Users of a syringe pump need a stop that they can set anywhere along a ground steel guide rod, 9.92 mm across, without a tool. Measured from the rod's axis, the deck lies 20.5 mm below, a turning screw 8 mm across runs 18 mm in front and 4 mm lower, and the rear is open for a hand on a bought M4 x 16 thumb screw. At the end of its range the stop rests against a flat block, where syringe flanges up to 3.5 mm thick may hang over the rod's upper half. The slide normally stops short of it, but a stalled drive can push with nearly 300 N. Yearly need: 1,500.

A set screw would mark the ground rod, so I pinch the rod instead with a split collar, milled from 6061 and anodised black. The bore is 10 mm and the slit 1 mm.

The lugs point down and end 0.5 mm above the deck. The collar can't swing round the rod, so the thumb screw always faces the rear. That screw passes freely through the rear lug and threads into the front one, 12 mm below the rod's axis.

Tightened dry to 0.3 N m, it pulls with 0.3 / (0.2 x 0.004) = 375 N. At only 9 mm below the axis, the lugs' leverage of 2.4 and friction of 0.14 on two sides would give a grip of about 250 N. That is some 50 N short of a full stall, when the collar would slide toward the end block and the slide would run on past its mark. At 12 mm the leverage grows to 2.9 and the grip to about 305 N, and the thumb screw's 16 mm head still stays 0.5 mm above the deck's level. That alone leaves nothing for a slippery rod, so the screw's thread and the seat under its head are also greased: with a factor of 0.15 in place of 0.2 it pulls with 0.3 / (0.15 x 0.004) = 500 N, and the grip is about 405 N, enough even if the friction on the rod is only 0.11.

It is 10 mm long, but its upper half stops 4 mm short of the block to leave room for flanges. At 15 mm wide it clears the screw by 6.5 mm.

The model, in build123d:

```python
"""Stop collar. A thumb screw pinches it on the guide rod, where it stops the slide; its step leaves room for the syringe's flange.
z = 0 on the deck, ROD_Z below the rod's axis; +y is the rear, and +x faces the end block"""

from build123d import *

ROD_Z = 20.5
ROD_D = 10
BOLT_HOLE = 4.5
COLLAR_D, COLLAR_L, COLLAR_STEP, COLLAR_LOW, PINCH_Z, SLIT = 15, 10, 4, 0.5, 8.5, 1  # its lugs end just above the deck, which keeps it upright
MIN, MID, MAX = Align.MIN, Align.CENTER, Align.MAX


def span(x0, x1, y0, y1, radius=0, mode=Mode.ADD):
    """A rectangle between two corners, in the open sketch."""
    with Locations(((x0 + x1) / 2, (y0 + y1) / 2)):
        size = abs(x1 - x0), abs(y1 - y0)
        RectangleRounded(*size, radius, mode=mode) if radius else Rectangle(*size, mode=mode)


def rounded(corners):
    """A polygon of (u, v, radius)."""
    with BuildSketch() as shape:
        Polygon(*[c[:2] for c in corners], align=None)
        for u, v, radius in corners:
            if radius:
                fillet(shape.vertices().sort_by_distance((u, v, 0))[0], radius)
    return shape.sketch


def facing(at, normal):
    return Plane(at, z_dir=normal).location


def collar_outline():
    with BuildSketch() as outline:
        with Locations((0, ROD_Z)):
            Circle(COLLAR_D / 2)
        add(rounded([(-COLLAR_D / 2, COLLAR_LOW, 0.5), (COLLAR_D / 2, COLLAR_LOW, 0.5), (COLLAR_D / 2, ROD_Z, 0), (-COLLAR_D / 2, ROD_Z, 0)]))
    return outline.sketch


with BuildPart() as collar:
    with BuildSketch(Plane.YZ):
        add(collar_outline())
        with Locations((0, ROD_Z)):
            Circle(ROD_D / 2, mode=Mode.SUBTRACT)
        span(-SLIT / 2, SLIT / 2, 0, ROD_Z, mode=Mode.SUBTRACT)
    extrude(amount=COLLAR_L / 2, both=True)
    with Locations((COLLAR_L / 2, 0, ROD_Z)):
        Box(COLLAR_STEP, 2 * COLLAR_D, COLLAR_D, align=(MAX, MID, MIN), mode=Mode.SUBTRACT)
    # The screw's thread and the seat under its head are greased, which adds a third to its pull
    with Locations(facing((0, COLLAR_D / 2, PINCH_Z), (0, 1, 0))):
        CounterBoreHole(2, BOLT_HOLE / 2, COLLAR_D / 2, COLLAR_D)

result = collar.part
```
